- Job: span a laser cutter's bed and guide an 80 kg carriage. One for each of 100 machines a year.
- Datum, mm: x from mid-length, y from front face, z from underside. The ends lie at x ±2351.
- Two size 30 rails, each with 59 M8 at 80: one in front at z 89, one on top at y 253. Their blocks run 6 above the rail's seat. Shoulders stay below 6.
- Rack 24 x 24: 32 M6 at 125, y 48, seat z 310.
- Buffers: four M10 on 32 x 44 at x ±2018, y 154, 20 kN.
- Feet: 10 thick plates, 366 long, centred x ±2142, joined for good. Bolt washers on them begin at y 374.
- End plates: two M6 each, y 48 and 320, z 7.
- Cable tray behind: M8 at z 150 and 230, eight places at 600.
- Earth lead behind: one M8 at x 2200, z 150.
- Sag at the head, 200 in front: at most 0.15.

Stiffness decides the section. A 368 x 328 mm box with I of about 2.6 x 10⁸ mm⁴ sags 785 x 4,284³ / (48 x 70,000 x 2.6 x 10⁸) = 0.07 mm, and twist adds about 0.02 mm at the head.

As an extrusion in 6063-T6 it gets thick metal only where screws go: 20 mm under the rails, 16 mm under the buffers, 15 mm under the rack, 14 mm at the floor's edges, 12 mm at the tray, and 5 to 10 mm in the rest of the outer walls. Three 5 mm webs tie both rail seats and the rear lower corner into a triangle.

The front seat is sunk 4 mm, so the guide blocks clear the face by 2 mm. Rail shoulders are 3 and 4 mm high, each with a 2 x 1 mm relief at its foot.

Along each foot the lower edges are bevelled 6 mm for the weld. The rear bevel rises 10.4 mm, within the 14 mm thick floor edge, so it does not cut into the 5 mm wall. Seats and holes are machined after welding.

The part in FreeCAD (millimetres):

```python
"""Beam body."""

import math
import FreeCAD as App
import Part
from FreeCAD import Vector

MOUTH = 0.5  # chamfer of tapped holes
RELIEF_WIDTH, RELIEF_DEPTH = 2, 1  # at the foot of each shoulder
BEAM_LENGTH = 4702
BEAM_DEPTH = 368
BEAM_HEIGHT = 328
EDGE_CHAMFER = 4
FRONT_LAND = 40
TROUGH_REAR = 205
TROUGH_DEPTH = 26
TROUGH_CHAMFER = 7
RAIL_WIDTH = 28  # size 30 profile rail, ISO 12090-1: M8 at 80, shoulder lower than 6
RAIL_THREAD = 8
RAIL_PITCH = 80
RAIL_HOLES = 59
FRONT_RAIL_Z = 89
FRONT_SEAT = 4  # behind the front face; a guide block runs 6 above its rail's seat
FRONT_SHOULDER = 3
FRONT_STEP_Z = 115
FRONT_STEP_BEVEL = 2
TOP_RAIL_Y = 253
TOP_GROOVE_REAR = 280
TOP_GROOVE_DEPTH = 4
RACK_LEDGE_WIDTH = 18  # module 2 rack, 24 x 24, M6 at 125; the pinion's tips come to 20 from its back
RACK_LEDGE_DEPTH = 18
RACK_Y = FRONT_LAND + 8
RACK_THREAD = 6
RACK_PITCH = 125
RACK_HOLES = 32  # four 1 m racks
BUMPER_X = 2018
BUMPER_Y = 154
BUMPER_PATTERN = (32, 44)
BUMPER_THREAD = 10
BUMPER_PAD = 16  # metal under them
FITTING_THREAD = 8  # tray brackets, earth lead
TRAY_Z = (150, 230)  # brackets of the cable chain's tray on the rear wall
TRAY_PITCH = 600
TRAY_BRACKETS = 8
EARTH_X = 2200  # the machine's earth lead, on a bare spot of the rear wall
VENT_D = 10  # in the floor
VENT_X = 1800
WALL = 7
REAR_WALL = 5
SEAT_WALL = 10
WEB = 5
LAND = 20  # metal under the rail screws
SILL_WIDTH, SILL = 60, 14  # the floor's thick edges, which stand on the feet and take the end plates' screws
PAD = 12  # metal under the other screws
PAD_WIDTH = 24
ROOT_RADIUS = 3
WELD_BEVEL, WELD_ANGLE = 6, 60  # under the front and rear wall along each foot, filled by its weld
WEBS = [  # centre lines (y, z) of a triangle between front rail, top rail and rear sill
    ((14, 94), (244, 310)), ((266, 312), (352, 8)), ((14, 79), (350, 6)),
]
END_SCREW = 6
END_SCREW_PITCH = 272
FOOT_LENGTH = 366
SADDLE_X = 1934
FOOT_X = 208
FEET_X = (SADDLE_X + FOOT_X, -SADDLE_X - FOOT_X)
TROUGH_Z = BEAM_HEIGHT - TROUGH_DEPTH
RACK_Z = BEAM_HEIGHT - RACK_LEDGE_DEPTH
TOP_SEAT_Z = BEAM_HEIGHT - TOP_GROOVE_DEPTH
TOP_SHOULDER_Y = TOP_RAIL_Y - RAIL_WIDTH / 2
FRONT_SHOULDER_Z = FRONT_RAIL_Z + RAIL_WIDTH / 2
WELD_RISE = WELD_BEVEL * math.tan(math.radians(WELD_ANGLE))
WELD_EDGES = ((FRONT_SEAT, 1), (BEAM_DEPTH, -1))  # y, and the way into the beam


def row(count, pitch, middle=0):
    return [middle + (i - (count - 1) / 2) * pitch for i in range(count)]


END_SCREWS_Y = row(2, END_SCREW_PITCH, BEAM_DEPTH / 2)
DOWN, UP, BACK = Vector(0, 0, -1), Vector(0, 0, 1), Vector(0, 1, 0)
FORE, RIGHT, LEFT = Vector(0, -1, 0), Vector(1, 0, 0), Vector(-1, 0, 0)
BEAM_TAPS = [
    (RAIL_THREAD, LAND, True, BACK, [(x, FRONT_SEAT, FRONT_RAIL_Z) for x in row(RAIL_HOLES, RAIL_PITCH)]),
    (RAIL_THREAD, LAND, True, DOWN, [(x, TOP_RAIL_Y, TOP_SEAT_Z) for x in row(RAIL_HOLES, RAIL_PITCH)]),
    (RACK_THREAD, RACK_Z - TROUGH_Z + WALL, True, DOWN, [(x, RACK_Y, RACK_Z) for x in row(RACK_HOLES, RACK_PITCH)]),
    (BUMPER_THREAD, BUMPER_PAD, True, DOWN, [(side * x, y, TROUGH_Z) for side in (1, -1) for x in row(2, BUMPER_PATTERN[0], BUMPER_X)
                                             for y in row(2, BUMPER_PATTERN[1], BUMPER_Y)]),
    (FITTING_THREAD, PAD, True, FORE, [(x, BEAM_DEPTH, z) for x in row(TRAY_BRACKETS, TRAY_PITCH) for z in TRAY_Z]),
    (FITTING_THREAD, PAD, True, FORE, [(EARTH_X, BEAM_DEPTH, TRAY_Z[0])]),
    (END_SCREW, 2 * END_SCREW, False, LEFT, [(BEAM_LENGTH / 2, y, SILL / 2) for y in END_SCREWS_Y]),
    (END_SCREW, 2 * END_SCREW, False, RIGHT, [(-BEAM_LENGTH / 2, y, SILL / 2) for y in END_SCREWS_Y]),
]
VENTS = [(x, BEAM_DEPTH / 2, 0) for x in (-VENT_X, VENT_X)]


def prism(points, length, middle=0):
    """A profile of (y, z) points, extruded along x about its middle."""
    corners = [Vector(middle - length / 2, y, z) for y, z in points]
    return Part.Face(Part.makePolygon(corners + corners[:1])).extrude(Vector(length, 0, 0))


def tapped_hole(thread, depth, point, way):
    """A hole with a 45 degree mouth that goes in along way."""
    mouth = thread / 2 + MOUTH
    hole = Part.makeCylinder(thread / 2, depth, Vector(*point), way)
    return hole.fuse(Part.makeCone(mouth, 0, mouth, Vector(*point), way))


def pad(middle, wall, thick):
    """A thickened strip of a wall with 45 degree flanks, as (along the wall, into the beam)."""
    half, flank = PAD_WIDTH / 2, thick - wall
    return [(middle - half - flank, wall), (middle - half, thick), (middle + half, thick), (middle + half + flank, wall)]


def relief(shoulder, seat, away, down):
    """The groove in a seat along its shoulder, as (across the seat, level); away from the shoulder and down into the seat are 1 or -1."""
    edge, floor = shoulder + away * RELIEF_WIDTH, seat + down * RELIEF_DEPTH
    return [(edge, seat), (edge, floor), (shoulder, floor)]


def web(start, end):
    """A web along its centre line."""
    start, end = Vector(0, *start), Vector(0, *end)
    side = (end - start).cross(Vector(1, 0, 0)).normalize() * (WEB / 2)
    return prism([(p.y, p.z) for p in (start + side, end + side, end - side, start - side)], BEAM_LENGTH + 2)


def beam_section():
    """The finished section along the whole beam: a box braced by three webs."""
    rear, roof = BEAM_DEPTH - REAR_WALL, BEAM_HEIGHT - WALL
    under_rail, under_trough = TOP_SEAT_Z - LAND, TROUGH_Z - WALL
    sill_foot = SILL_WIDTH + SILL - WALL
    cells = prism([
        (FRONT_SEAT + SEAT_WALL, SILL), (SILL_WIDTH, SILL), (sill_foot, WALL),
        (BEAM_DEPTH - sill_foot, WALL), (BEAM_DEPTH - SILL_WIDTH, SILL), (rear, SILL),
        *[(BEAM_DEPTH - t, z) for middle in TRAY_Z for z, t in pad(middle, REAR_WALL, PAD)],
        (rear, roof), (TOP_GROOVE_REAR + roof - under_rail, roof), (TOP_GROOVE_REAR, under_rail),
        (TROUGH_REAR + WALL, under_rail), (TROUGH_REAR, under_trough),
        *[(y, TROUGH_Z - t) for y, t in pad(BUMPER_Y + BUMPER_PATTERN[1] / 2, WALL, BUMPER_PAD)[:1:-1]],
        *[(y, TROUGH_Z - t) for y, t in pad(BUMPER_Y - BUMPER_PATTERN[1] / 2, WALL, BUMPER_PAD)[1::-1]],
        (FRONT_LAND - WALL, under_trough), (FRONT_LAND - WALL, roof), (WALL, roof),
        (WALL, FRONT_STEP_Z + WALL), (FRONT_SEAT + LAND, FRONT_SHOULDER_Z),
        *[(FRONT_SEAT + t, z) for z, t in pad(FRONT_RAIL_Z, SEAT_WALL, LAND)[1::-1]],
    ], BEAM_LENGTH)
    for start, end in WEBS:
        cells = cells.cut(web(start, end))
    cells = [cell.makeFillet(ROOT_RADIUS, [e for e in cell.Edges if e.BoundBox.XLength > BEAM_LENGTH / 2]) for cell in cells.Solids]
    section = prism([
        (FRONT_SEAT, 0), (BEAM_DEPTH, 0), (BEAM_DEPTH, BEAM_HEIGHT - EDGE_CHAMFER), (BEAM_DEPTH - EDGE_CHAMFER, BEAM_HEIGHT),
        (TOP_GROOVE_REAR, BEAM_HEIGHT), (TOP_GROOVE_REAR, TOP_SEAT_Z), *relief(TOP_SHOULDER_Y, TOP_SEAT_Z, 1, -1), (TOP_SHOULDER_Y, BEAM_HEIGHT),
        (TROUGH_REAR + EDGE_CHAMFER, BEAM_HEIGHT), (TROUGH_REAR, BEAM_HEIGHT - EDGE_CHAMFER),
        (TROUGH_REAR, TROUGH_Z + TROUGH_CHAMFER), (TROUGH_REAR - TROUGH_CHAMFER, TROUGH_Z),
        (FRONT_LAND + RACK_LEDGE_WIDTH, TROUGH_Z), (FRONT_LAND + RACK_LEDGE_WIDTH, RACK_Z), *relief(FRONT_LAND, RACK_Z, 1, -1),
        (FRONT_LAND, BEAM_HEIGHT), (EDGE_CHAMFER, BEAM_HEIGHT), (0, BEAM_HEIGHT - EDGE_CHAMFER),
        (0, FRONT_STEP_Z), *[(FRONT_SEAT - FRONT_SHOULDER, z) for z in (FRONT_STEP_Z - FRONT_STEP_BEVEL, FRONT_SHOULDER_Z)],
        *[(y, z) for z, y in reversed(relief(FRONT_SHOULDER_Z, FRONT_SEAT, -1, 1))],
    ], BEAM_LENGTH)
    return section.cut(cells)


beam = beam_section()
holes = []
for thread, length, through, way, points in BEAM_TAPS:
    holes += [tapped_hole(thread, length + 1 if through else length, point, way) for point in points]
holes += [Part.makeCylinder(VENT_D / 2, WALL + 1, Vector(*point), UP) for point in VENTS]
beam = beam.cut(holes)
# Bevels for the feet's welds
bevels = [prism([(y, 0), (y + inward * WELD_BEVEL, 0), (y, WELD_RISE)], FOOT_LENGTH, x)
          for x in FEET_X for y, inward in WELD_EDGES]
beam = beam.cut(bevels)

result = beam
Part.show(result)
```
